We need 50,000 gears a year for a hand ratchet that turns a tube in both directions.

From the gear's centre: the tube's seat is 36.28 mm across, with walls that can be drilled through. The gear sits between two cheeks 14 mm apart that cover it to a radius of 35.4 mm. A rocking pawl, 12 mm wide, pivots at 58 mm. Either of its two tips can drop in, one on each side of the line to the pivot, about 26 degrees off it. A tip bottoms at a radius of 29 mm, is about 4.5 mm wide there, and pushes on the tooth between 29 and 34 mm.

Torque is 112 N·m in normal work and 205 N·m when someone heaves on the handle. The user may have only 40 degrees of swing. Expect grit, rain and little grease.

Swing sets the tooth count. Eight teeth would need 45 degrees; 14 need 25.7, and still leave teeth 7.5 mm thick at the root and 4 mm at the tip. The flanks are symmetric because the gear drives both ways.

At 205 N·m a push 5 mm up the tooth is about 6 kN, which bends its root to roughly 290 MPa. Hardened 42CrMo4 takes that and the wear. Teeth this coarse can be drop forged to shape, so none are cut. The die asks for 5 degrees of draft from the mid-plane, which means the pawl bears first at the middle of the width.

The gear is 13 mm wide, 0.5 mm free at each cheek, and 70 mm across, just inside the cheeks' edge. Its bore, 36.2 mm, is ground after hardening for a press fit 0.08 mm tight. A 5 mm cross hole takes a pin as well. It starts on the floor of a tooth gap and, the count being even, ends in one.

The part in CadQuery (millimetres):

```python
"""Ratchet gear."""

from math import atan2, cos, pi, radians, sin, sqrt, tan
import cadquery as cq

GEAR_DRAFT = 5
TEETH, GEAR_R, GEAR_ROOT_R, GEAR_W, GEAR_BORE = 14, 35, 29, 13, 36.2
TOOTH_TIP, TOOTH_BASE, TOOTH_R = 4, 7.5, 0.8
CROSS_PIN_D = 5


def turned(point, angle):
    """A point turned about the gear's axis, as (x, y)."""
    return (
        point.x * cos(angle) - point.y * sin(angle),
        point.x * sin(angle) + point.y * cos(angle),
    )


def gear_outline(z):
    """The toothed outline at height z, drawn in by the draft."""
    inset = z * tan(radians(GEAR_DRAFT))
    tip_r, root_r = TOOTH_R - inset, TOOTH_R + inset

    # one flank of a tooth that points along +X
    foot = sqrt(GEAR_ROOT_R**2 - (TOOTH_BASE / 2) ** 2)
    lean = atan2((TOOTH_BASE - TOOTH_TIP) / 2, GEAR_R - foot)
    normal = cq.Vector(sin(lean), cos(lean))
    along = cq.Vector(cos(lean), -sin(lean))

    # centres of the tip and root fillets
    tip = cq.Vector(
        GEAR_R - TOOTH_R,
        TOOTH_TIP / 2 - TOOTH_R * (1 - sin(lean)) / cos(lean),
    )
    reach = foot * normal.x + TOOTH_BASE / 2 * normal.y + TOOTH_R
    root = normal * reach + along * sqrt((GEAR_ROOT_R + TOOTH_R) ** 2 - reach**2)
    tip_mid = cq.Vector(cos((pi / 2 - lean) / 2), sin((pi / 2 - lean) / 2))
    root_mid = (normal + root.normalized()).normalized()

    flank = [
        tip + cq.Vector(tip_r, 0),
        tip + tip_mid * tip_r,
        tip + normal * tip_r,
        root - normal * root_r,
        root - root_mid * root_r,
        root.normalized() * (GEAR_ROOT_R - inset),
    ]
    tooth = [cq.Vector(p.x, -p.y) for p in reversed(flank)] + flank

    step = pi / TEETH
    outline = cq.Workplane("XY", origin=(0, 0, z)).moveTo(*turned(tooth[0], step))
    for i in range(TEETH):
        p = [turned(point, (2 * i + 1) * step) for point in tooth]
        gap_mid = turned(cq.Vector(GEAR_ROOT_R - inset, 0), (2 * i + 2) * step)
        next_tooth = turned(tooth[0], (2 * i + 3) * step)
        outline = (
            outline.threePointArc(p[1], p[2])
            .lineTo(*p[3])
            .threePointArc(p[4], p[5])
            .lineTo(*p[6])
            .threePointArc(p[7], p[8])
            .lineTo(*p[9])
            .threePointArc(p[10], p[11])
            .threePointArc(gap_mid, next_tooth)
        )
    return outline.close()


def gear_forging():
    """The gear before it is pierced, parted on XY."""
    half = cq.Workplane(
        obj=cq.Solid.makeLoft(
            [gear_outline(0).val(), gear_outline(GEAR_W / 2).val()], True
        )
    )
    return half.union(half.mirror("XY"))


bore = cq.Workplane("XY").circle(GEAR_BORE / 2).extrude(GEAR_W, both=True)
cross_pin = cq.Workplane("YZ").circle(CROSS_PIN_D / 2).extrude(GEAR_R, both=True)

result = gear_forging().cut(bore).cut(cross_pin)
```
